An O-ring seals the sliding piston of a small pipette. It must not shuttle with the strokes, or the dose varies. Design the ring that passes a spring's push to it. The datum is the floor on which the O-ring lies.

- O-ring: 1.2 x 1, squeezed to a height of 1.2 mm.
- Housing bore: 2.9 mm at the floor, widening 0.5° a side.
- Piston: 1.25 mm, greased, sliding 12 mm through the ring. It is put in from above.
- Spring: 2.8 mm outside, 2.2 mm inside. Its lower end is at 3.2 mm and pushes 1.5 N.
- For cleaning, ring and spring must come out together, hanging on each other.
- Steam at 121 °C, ethanol.
- Needed: 20,000 a year.

The ring rubs on the piston at every stroke and must add hardly any drag, so I choose PTFE. It can't be injection moulded, and a piece this small is quick to turn from rod.

The body fills the 2 mm between O-ring and spring. At 2.8 mm outside it has 0.06 mm a side in the housing: free to follow the O-ring, yet close enough to back it squarely. The 1.3 mm bore leaves 0.025 mm a side round the piston.

On top stands a spigot, 1 mm long and 2.28 mm across. That is 0.08 mm more than the spring's inside, so the end coil grips it and the two lift out as one. The bore opens to 1.8 mm at the top, with a 30° slope a side, which leads the piston in instead of letting it dig into the soft edge.

CAD program (OpenSCAD, mm):

```openscad
// Gasket. It hands the seal spring's push to the O-ring, which alone seals.
// Heights count from its underside, which lies on the O-ring, 1.2 mm above the housing's floor.

$fn = 96;

GASKET_D = 2.8;
GASKET_BORE = 1.3;
GASKET_MOUTH = 1.8;
GASKET_H = 2;
SPIGOT_L = 1;
SPIGOT_GRIP = 0.08;
SEAL_SPRING = [0.3, 2.8];  // wire, outer diameter
SEAL_SPIGOT = SEAL_SPRING[1] - 2 * SEAL_SPRING[0] + SPIGOT_GRIP;

end = GASKET_H + SPIGOT_L;
lead = (GASKET_MOUTH - GASKET_BORE) / 2 / tan(30);

rotate_extrude()
    polygon([
        [GASKET_BORE / 2, 0],
        [GASKET_D / 2, 0],
        [GASKET_D / 2, GASKET_H],
        [SEAL_SPIGOT / 2, GASKET_H],
        [SEAL_SPIGOT / 2, end],
        [GASKET_MOUTH / 2, end],
        [GASKET_BORE / 2, end - lead]
    ]);
```
